When power fails, this pin locks a robot arm's joint: a spring lifts it into the path of a four-armed star wheel on the motor shaft. With power, a solenoid holds it down. Heights are from the housing's floor, along the pin's axis.

- Guide: 8.0 mm bore, from -5.5 to +3.
- Spring: 4.5 mm across, standing at -5.5. It is 6.5 mm long with the pin down and pushes 2.4 N; 2.5 mm higher it pushes 1.7 N.
- Star arms: they sweep from +3.5 to +5.5, and must be met over their full thickness.
- Circuit board from +18 to +19.6, with a 3.6 mm hole. The solenoid's plunger faces the pin at +21.1 when holding and at +23.6 when released, in a 3.6 mm bore.
- Side load from an arm: about 95 N, arriving as a blow.
- The pin must rise 2 mm within 3.2 ms, together with the plunger, so it may weigh 4 g at most.
- Thirty a year.

Time is the hard requirement, so the pin is a hollow piston with its spring inside. A 5 mm flat-bottomed pocket, 6.5 mm deep, takes the spring and saves 1 g. The pin weighs 3.3 g, and at a mean 2 N it rises 2 mm in √(2 × 0.002 × 0.0033 / 2) = 2.6 ms; the rest of the 3.2 ms allows a plunger of 1.8 g.

The piston is 7.95 mm across, 0.05 mm under its guide, and 8.5 mm long. Raised, it stands 2.5 mm out, with 6 mm still guided. The pocket ends 2 mm below the piston's top, so the star's arms strike solid metal over their whole thickness. Bending at the guide's mouth stays under 5 MPa at 95 N, so wear from the blows matters more than strength.

A 3 mm stem passes the board and meets the plunger at 21.1 mm. Its room at the sides, once raised, sets the piston's fit: an arm's blow tilts the piston by its 0.05 mm of play over 6 mm, which moves the stem's end, 23.6 mm up, by 0.05 × 23.6 / 6 = 0.2 mm, and the solenoid's bore leaves 0.3 mm. With a 7.9 mm piston the end would move 0.39 mm, and the stem would knock against the solenoid. The pin is turned from 42CrMo4 in two chuckings, hardened to 50 HRC, and ground on the piston.

CAD program (CadQuery, mm):

```python
"""Brake pin. A hardened, hollow piston round its spring. Raised, it stands 2.5 out of its guide and 6 in it."""

import cadquery as cq

PLAY = 0.05  # on the diameter; with twice as much, the raised stem would knock against the solenoid


class BRAKE:
    shoulder = 3
    pin = 8
    seat = 5.5
    pocket = 5
    stem = 3


class BRAKE_SPRING:
    fitted = 6.5  # 2.4 N with the pin down, 1.7 N with it up: it rises 2 mm in the 3.2 ms between two arms at full speed


class BOARD:
    pillar = 18
    t = 1.6


BRAKE.top = BOARD.pillar + BOARD.t + 1.5

result = (
    cq.Workplane("XY", origin=(0, 0, -BRAKE.seat))
    .circle((BRAKE.pin - PLAY) / 2)
    .extrude(BRAKE.seat + BRAKE.shoulder)
    .faces("<Z").edges().chamfer(0.3)
    .faces(">Z").edges().chamfer(0.1)
    .faces(">Z").workplane()
    .circle(BRAKE.stem / 2)
    .extrude(BRAKE.top - BRAKE.shoulder)
    .faces(">Z").edges().chamfer(0.3)
    .faces("<Z").workplane()
    .hole(BRAKE.pocket, BRAKE_SPRING.fitted)
)
```
